- This frame joins the two shoulder plates of a two-armed robot and sits in the top of its welded torso.
- Datum: centre of the frame; x across, y to the rear, z up. All screws lie at z 0.
- Shoulder plates: inner faces at x ±88.5, with M6 screws at y ±47 and ±61 and 6 mm dowels at y ±25.
- Torso: side plates end at z −6.35 and carry the frame. Front and rear plates have inner faces at y ±70.24, with M5 screws at x ±65 in front and x ±25 and ±65 behind. Welding may move them by 0.2.
- Leads and a relay's face pass through the middle: keep x ±58, y −38 to 45 open.
- Loads at each end: 750 N inward from an arm held sideways, and 110 N m about x at a joint's peak.
- 10 a year, indoors.

The ends decide how square the arms stand, so they are milled faces, 177 mm apart. I mill the frame in one piece from 12.7 mm 6061 plate. Welded bars would need the same milling afterwards.

The opening is 124 × 94 mm. It leaves side rails of 26.5 mm, enough for M6 threads 15 mm deep and dowel holes of 11. The rear rail is 18 mm wide, for M5 threads 10.5 deep. The front rail is 12 mm in the middle and is set back there.

If the dowels alone took the twist, each would carry 110 / 0.05 = 2200 N. Over the 28 mm² of a 6 mm dowel that is 78 MPa.

The frame is 0.2 mm smaller than the torso at front and rear. It drops in after welding, and the screws draw the plates to it.

CAD program (build123d, mm):

```python
"""Chest frame. Lies on the truss, and carries the shoulder plates on its milled ends.
Built at its height in the robot: the brief's z 0 is z 1181 here; x and y are the same."""

from functools import cache
from build123d import *

PITCH = {2: 0.4, 2.5: 0.45, 3: 0.5, 4: 0.7, 5: 0.8, 6: 1, 8: 1.25}
DOWEL_TIGHT = -0.02
TRUSS_T = 4.76
TRUSS_D = 150
DECK_Z, DECK_T = 1181, 12.7
CHEST_X = 103.5
PLATE_T = 15
PLATE_X = CHEST_X - PLATE_T  # the inner face of a shoulder plate
CUT = Mode.SUBTRACT
X = Vector(1, 0, 0)
Y = Vector(0, 1, 0)


def spot(at, out, x=None):
    """A place on a face: its z points out of the material."""
    out = Vector(out).normalized()
    return Plane(at, x_dir=x or (Y if abs(out.X) > 0.9 else X - out * out.X), z_dir=out).location


def outline(plane, *corners):
    """A polygon; a third number rounds that corner, or chamfers it if negative."""
    with BuildSketch(plane) as sketch:
        Polygon(*[c[:2] for c in corners], align=None)
        for u, v, size in (c for c in corners if len(c) > 2):
            corner = sketch.vertices().sort_by_distance((u, v, 0))[0]
            fillet(corner, size) if size > 0 else chamfer(corner, -size)
    return sketch.sketch


def pad(plane, u0, u1, v0, v1, r=0):
    with BuildSketch(plane) as sketch:
        with Locations(((u0 + u1) / 2, (v0 + v1) / 2)):
            RectangleRounded(u1 - u0, v1 - v0, r) if r else Rectangle(u1 - u0, v1 - v0)
    return sketch.sketch


def level(z):
    return Plane.XY.offset(z)


@cache
def bit(*steps):
    """The room that a drilled hole takes, as (diameter, depth) from its mouth down."""
    points = [(0, 0, -steps[0][1]), *((d / 2, 0, -depth) for d, depth in steps), (0, 0, -steps[-1][1])]
    return Solid.revolve(Face(Wire.make_polygon([p for p, q in zip(points, points[1:] + points[:1]) if p != q])), 360, Axis.Z)


def plain(d, depth):
    return bit((d, 0), (d, depth))


def tapped(d, depth):
    """A blind thread, and the core hole under it."""
    core, bottom = d - PITCH[d], depth + 2 * PITCH[d]
    return bit((d, 0), (d, depth), (core, depth), (core, bottom), (0, bottom + 0.3 * core))


def holes(tool, places):
    with Locations(*places):
        add(tool, mode=CUT)


TAB_X = 65
LUG_SCREWS = [(y, DECK_Z) for y in (-61, -47, 47, 61)]
LUG_DOWELS = [(y, DECK_Z) for y in (-25, 25)]
REAR_SCREW_X = (-TAB_X, -25, 25, TAB_X)
WELD_PLAY = 0.2  # on each side of what goes into the welded truss; the screws draw its plates in
INSIDE_Y = TRUSS_D / 2 - TRUSS_T - WELD_PLAY

ends = lambda points: [spot((way * PLATE_X, *p), X * way) for way in (1, -1) for p in points]
with BuildPart() as deck:
    extrude(outline(level(DECK_Z - DECK_T / 2), (-PLATE_X, -INSIDE_Y, -2), (-52, -INSIDE_Y), (-52, -54, 7), (52, -54, 7), (52, -INSIDE_Y), (PLATE_X, -INSIDE_Y, -2), (PLATE_X, INSIDE_Y, -2), (-PLATE_X, INSIDE_Y, -2)), DECK_T)
    extrude(pad(level(DECK_Z), -62, 62, -42, 52, 14), DECK_T, both=True, mode=CUT)
    holes(tapped(6, 15), ends(LUG_SCREWS))
    holes(plain(6 + DOWEL_TIGHT, 11), ends(LUG_DOWELS))
    holes(tapped(5, 10.5), [spot((x, -INSIDE_Y, DECK_Z), -Y) for x in (-TAB_X, TAB_X)] + [spot((x, INSIDE_Y, DECK_Z), Y) for x in REAR_SCREW_X])

result = deck.part
```
